On top of a probe positioner's frame, a swinging crank and an upright micrometer share one axis. This part carries both.

Heights are from the frame's top face.
- The frame has an 8 mm bore, 6 mm deep, and below it a 4.5 mm passage for the micrometer's 4 mm spindle.
- The crank is 7 mm thick with a 10 mm bore and a hub 15 mm across. It swings about 9 degrees each way with its underside at 1.5 mm, and must turn freely without rocking.
- The micrometer's stem is 7 mm in diameter and 8 mm long; its shoulder sits at 13 mm.
- A collar, 4.4 mm high with a 9 mm bore, ends level with that shoulder and keeps the crank down. Its radial M2.5 screw must reach and clamp the stem.
- Loads: 19 N sideways from the crank and 13 N upward from the micrometer.
- Build rate: 200 a year.

A hollow turned post puts the crank round the outside and the micrometer down the middle. Journal and bore are both turned about one axis, so the two stay in line.

From the bottom, a knurled spigot 5 mm long is pressed into the frame. A flange 15 mm across and 1.5 mm thick rests on the frame and carries the crank's hub. The journal is 9.97 mm in diameter, 0.03 mm under the crank's bore. It is 7.1 mm long for a 7 mm crank. The collar sits on the step above it, so tightening cannot pinch the crank.

The stem's 7 mm bore is 9 mm deep, and a 4.5 mm hole lets the spindle through. A 2.7 mm side hole passes the collar's screw to the stem.

The 19 N act about 5 mm above the frame: 19 x 5 / 45 = 2 N/mm² in the hollow spigot. Easily turned stainless 303 is therefore strong enough, and it needs no plating on the journal.

The model, in build123d:

```python
"""Post."""

from build123d import *

UP = (0, 0, 1)
LEFT = (-1, 0, 0)
CUT = Mode.SUBTRACT
STANDS, HANGS = (Align.CENTER, Align.CENTER, Align.MIN), (Align.CENTER, Align.CENTER, Align.MAX)
TOWER = 69
POST_TOP = 82
SPINDLE_D = 4
STEM_D = 7
STEM_L = 8
POST_D, POST_FLANGE, SPIGOT_D, SPIGOT_L = 10, 1.5, 8, 5
COLLAR_H = 4.4
COLLAR_BORE = 9  # the collar sits on a step, 0.1 above the crank
HUB_D = 15


def at(point, way):
    return Plane(point, z_dir=way).location


def holes(face, points, d, depth):
    with Locations(*[at(p, face) for p in points]):
        Cylinder(d / 2, depth, align=HANGS, mode=CUT)


def turned(*steps, mode=Mode.ADD):
    """Revolves (diameter, z) points about the z axis."""
    with BuildSketch(Plane.XZ) as section:
        Polygon((0, steps[0][1]), *[(d / 2, z) for d, z in steps], (0, steps[-1][1]), align=None)
    revolve(section.sketch, Axis.Z, mode=mode)


def knurl(d, z, length, teeth):
    with PolarLocations(d / 2, teeth), Locations(Pos(0, 0, z) * Rot(0, 0, 45)):
        Box(0.3, 0.3, length, align=STANDS, mode=CUT)


top, step = POST_TOP - TOWER, POST_TOP - TOWER - COLLAR_H
with BuildPart() as post:
    turned((SPIGOT_D - 0.4, -SPIGOT_L), (SPIGOT_D + 0.03, 0.6 - SPIGOT_L), (SPIGOT_D + 0.03, 0), (HUB_D, 0),
           (HUB_D, POST_FLANGE), (POST_D - 0.03, POST_FLANGE), (POST_D - 0.03, step), (COLLAR_BORE - 0.03, step), (COLLAR_BORE - 0.03, top))
    knurl(SPIGOT_D + 0.03, -SPIGOT_L, SPIGOT_L - 1, 30)  # drawn as grooves only; the knurl as rolled rises 0.1 over this diameter and grips the bore
    Hole((SPINDLE_D + 0.5) / 2)
    holes(UP, [(0, 0, top)], STEM_D, STEM_L + 1)
    holes(LEFT, [(0, 0, top - COLLAR_H / 2)], 2.7, POST_D)  # the collar's screw passes to the stem

result = post.part
```
